Please design the right-hand wall of a machine hood. Datum: the wall's lower front corner, on its outer face; y runs back, z up.

- It closes the side from y 0 to 1,258 and from z 0 to 1,196. Front, roof and rear sheets end against its inner face.
- The front sheet slopes back at the top, 56 mm at 45°. Follow it.
- A pair of doors needs an opening 860 wide and 920 high, its middle at y 616, z 572. A separate frame behind the edge carries the doors, about 6 kg each.
- The wall stands on a ground steel bed, with M6 threads 18 inside the outer face, at y 78 and 1,158. The hood is lowered on as one unit, so allow 1 mm or more of error at the screws.
- A small hook needs three M4 screws: y 131, z 799; y 109 and 153, z 768.

Indoors, with a clean visible face. 40 a year.

It is one sheet of 1.5 mm DC01, laser-cut with all its openings and folded once. At 40 a year a laser and a press brake need no special tools. White powder goes on after the hood is welded.

The fold makes a 32 mm flange along the bottom, turned inward, so the wall stands flat on the bed and no screw shows outside. Its two holes are 9 mm for M6 screws, which gives 1.5 mm all round to set the hood. Both ends of the fold are notched by 2 mm.

The door opening leaves 186 mm of sheet in front, 212 mm behind, 112 mm below and 164 mm above. The door frame stiffens the edge, so the sheet needs no folds there. The upper front corner is cut off at 56 mm x 45° to meet the sloping front. Three 4.5 mm holes take the hook.

The part in FreeCAD (millimetres):

```python
"""Hood right, in the machine's coordinates: x to the right from its middle, y back from its front, z up from the floor.
The brief's datum, the wall's lower front corner on its outer face, is at x 655, y 322, z 804."""

import math
import FreeCAD as App
import Part
from FreeCAD import Vector

LEFT = Vector(-1, 0, 0)
BACK = Vector(0, 1, 0)
DOWN = Vector(0, 0, -1)
CLEAR = {3: 3.4, 4: 4.5, 5: 5.5, 6: 6.6, 8: 9, 10: 11, 12: 13.5}  # ISO 273, medium


def both(value):
    return (-value, value)


def span(size, middle=0):
    return (middle - size / 2, middle + size / 2)


WIDTH, DEPTH, HEIGHT = 1310, 1580, 2000
HALF = WIDTH / 2
SHEET, BEND_R = 1.5, 1.5
FOLD = SHEET + BEND_R
BED_TOP = 804
HOOD_Y = 322
HOOD_CHAMFER = 56
HOOD_FLANGE = 32
HOOK_HOLES = [(453, 1603), (431, 1572), (475, 1572)]
HOOD_SIDE_SCREWS = [(HALF - 18, y, BED_TOP + SHEET) for y in (400, 1480)]
HOOD_OPENING, HOOD_DOOR_Y, HOOD_DOOR_Z = (860, 920), 938, 1376


def block(xs, ys, zs):
    (x0, x1), (y0, y1), (z0, z1) = xs, ys, zs
    return Part.makeBox(x1 - x0, y1 - y0, z1 - z0, Vector(x0, y0, z0))


def holes(points, way, diameter, depth):
    return [Part.makeCylinder(diameter / 2, depth, Vector(*p), way) for p in points]


def folded():
    """Bent sheet: the flange along the bed and the wall above it."""
    def at(x, z):
        return Vector(x, HOOD_Y, z)

    def bend(radius):
        x, z = HALF - FOLD, BED_TOP + FOLD
        d = radius * math.sqrt(0.5)
        return at(x, z - radius), at(x + d, z - d), at(x + radius, z)

    outer, inner = bend(FOLD), bend(BEND_R)
    flange_low = at(HALF - HOOD_FLANGE, BED_TOP)
    flange_high = at(HALF - HOOD_FLANGE, BED_TOP + SHEET)
    wall_out = at(HALF, HEIGHT)
    wall_in = at(HALF - SHEET, HEIGHT)
    section = Part.Wire([
        Part.LineSegment(flange_low, outer[0]).toShape(),
        Part.Arc(*outer).toShape(),
        Part.LineSegment(outer[2], wall_out).toShape(),
        Part.LineSegment(wall_out, wall_in).toShape(),
        Part.LineSegment(wall_in, inner[2]).toShape(),
        Part.Arc(*reversed(inner)).toShape(),
        Part.LineSegment(inner[0], flange_high).toShape(),
        Part.LineSegment(flange_high, flange_low).toShape(),
    ])
    return Part.Face(section).extrude(BACK * (DEPTH - HOOD_Y))


part = folded()

corner = [(HOOD_Y, HEIGHT - HOOD_CHAMFER), (HOOD_Y + HOOD_CHAMFER, HEIGHT), (HOOD_Y, HEIGHT)]
outline = Part.makePolygon([Vector(-HALF, y, z) for y, z in corner + corner[:1]])
cuts = [Part.Face(outline).extrude(Vector(WIDTH, 0, 0))]
cuts.append(block(both(HALF), span(HOOD_OPENING[0], HOOD_DOOR_Y), span(HOOD_OPENING[1], HOOD_DOOR_Z)))
for y in (HOOD_Y, DEPTH):
    cuts.append(block(both(HALF), span(4, y), (BED_TOP, BED_TOP + FOLD + 1)))
cuts += holes([(HALF, y, z) for y, z in HOOK_HOLES], LEFT, CLEAR[4], SHEET)
cuts += holes(HOOD_SIDE_SCREWS, DOWN, CLEAR[8], SHEET)

for tool in cuts:
    part = part.cut(tool)

result = part.removeSplitter()
Part.show(result)
```
